- Job: joins two hinge pins of a small drive chain and carries half of its pull.
- Pins: 3.58 mm in diameter, to stand 9.48 mm apart once fitted. The plate must hold them against turning and keep its place along them.
- Expect the plate to grow about 0.02 mm between holes through fitting and heat treatment.
- Neighbour in the same plane: the next such plate, whose nearest pin comes as close as 9.46 mm. They may not touch in a straight chain.
- Load: up to 1,075 N at each hard start; no break below 3,950 N.
- Quantity: 31.8 million a year, where cost matters greatly.
- Surroundings: open air, dust, some oil.

Length is the delicate point, because an error here repeats in every second link of the chain. The holes are made 9.46 mm apart, so that the 0.02 mm of growth brings the pins to 9.48. Each hole is 3.54 mm, 0.04 under the pin, and this press fit stops the pin turning. Holes that close have to be shaved after piercing.

The plate is C45, 1.25 mm thick, blanked from coil, then hardened and tempered to about 45 HRC. At 7.5 mm high it keeps about 4.9 mm² beside a hole: 220 MPa at 1,075 N and about 800 MPa at 3,950 N, against some 1,400 MPa of strength. Nearly 2 mm of metal stands on each side of the hole, and neighbours clear each other by about 2 mm.

A 5.2 mm waist takes out metal that the hole section does not need. The outline is all tangent arcs, without corners to wear the die or start a crack.

The part in OpenSCAD (millimetres):

```openscad
/* Outer plate. */

$fn = 96;

PITCH = 9.525;
BUSH_D = 5.08;
PLATE_T = 1.25;
OUTER_H = 7.5;
OUTER_WAIST = 5.2;
EDGE_R = 0.2; // die roll and tumbling
BUSH_WALL = 0.7; // the bush, in which the pin turns, is curled from strip this thick
BORE = BUSH_D - 2 * BUSH_WALL;
PIN_D = 3.58;
PIN_HOLE = PIN_D - 0.04;
CLOSURE = 0.04; // by which the bush's press fit in the inner plates narrows the ends of its bore
PIN_PLAY = BORE - CLOSURE - PIN_D;
OVERLENGTH = 0.015; // in two pitches: the taut loop is 1525.2 long, in the middle of ISO 606's 0 to +0.15 %
PIN_PITCH = PITCH - PIN_PLAY + OVERLENGTH;
STRETCH = 0.02;
OUTER_CENTRES = PIN_PITCH - STRETCH;
pitch = OUTER_CENTRES;
height = OUTER_H;
waist = OUTER_WAIST;
hole_d = PIN_HOLE;

eye_r = height / 2;
flank_r = (pow(pitch / 2, 2) + pow(waist / 2, 2) - pow(eye_r, 2)) / (height - waist);
flank_y = waist / 2 + flank_r;

edge_steps = 12;
eps = 0.01;

// Section of the plate's rim at radius r, from bottom to top;
// inset is positive where the plate lies inside r, negative where it lies outside.
function rim(r, inset) = [
    for (side = [-1, 1], i = [0 : edge_steps])
        let (a = 90 * i / edge_steps - (side < 0 ? 90 : 0))
        [r - inset * (1 - cos(a)), side * (PLATE_T / 2 - EDGE_R) + EDGE_R * sin(a)]
];

// Round end of the plate, with rounded edges
module eye() {
    rotate_extrude()
        polygon(concat(
            [[0, -PLATE_T / 2]],
            rim(eye_r, EDGE_R),
            [[0, PLATE_T / 2]]
        ));
}

// Cutter for a hollow flank, flared to round the edges
module flank() {
    rotate_extrude($fn = 192)
        polygon(concat(
            [[0, -PLATE_T / 2 - eps], [flank_r + EDGE_R, -PLATE_T / 2 - eps]],
            rim(flank_r, -EDGE_R),
            [[flank_r + EDGE_R, PLATE_T / 2 + eps], [0, PLATE_T / 2 + eps]]
        ));
}

// Waist between the eyes; its sides run through the points where the arcs meet
module web() {
    difference() {
        linear_extrude(height = PLATE_T, center = true)
            polygon([[-pitch / 2, 0], [0, -flank_y], [pitch / 2, 0], [0, flank_y]]);
        for (side = [-1, 1])
            translate([0, side * flank_y, 0])
                flank();
    }
}

difference() {
    union() {
        web();
        for (side = [-1, 1])
            translate([side * pitch / 2, 0, 0])
                eye();
    }
    for (side = [-1, 1])
        translate([side * pitch / 2, 0, 0])
            cylinder(d = hole_d, h = PLATE_T + 2 * eps, center = true);
}
```
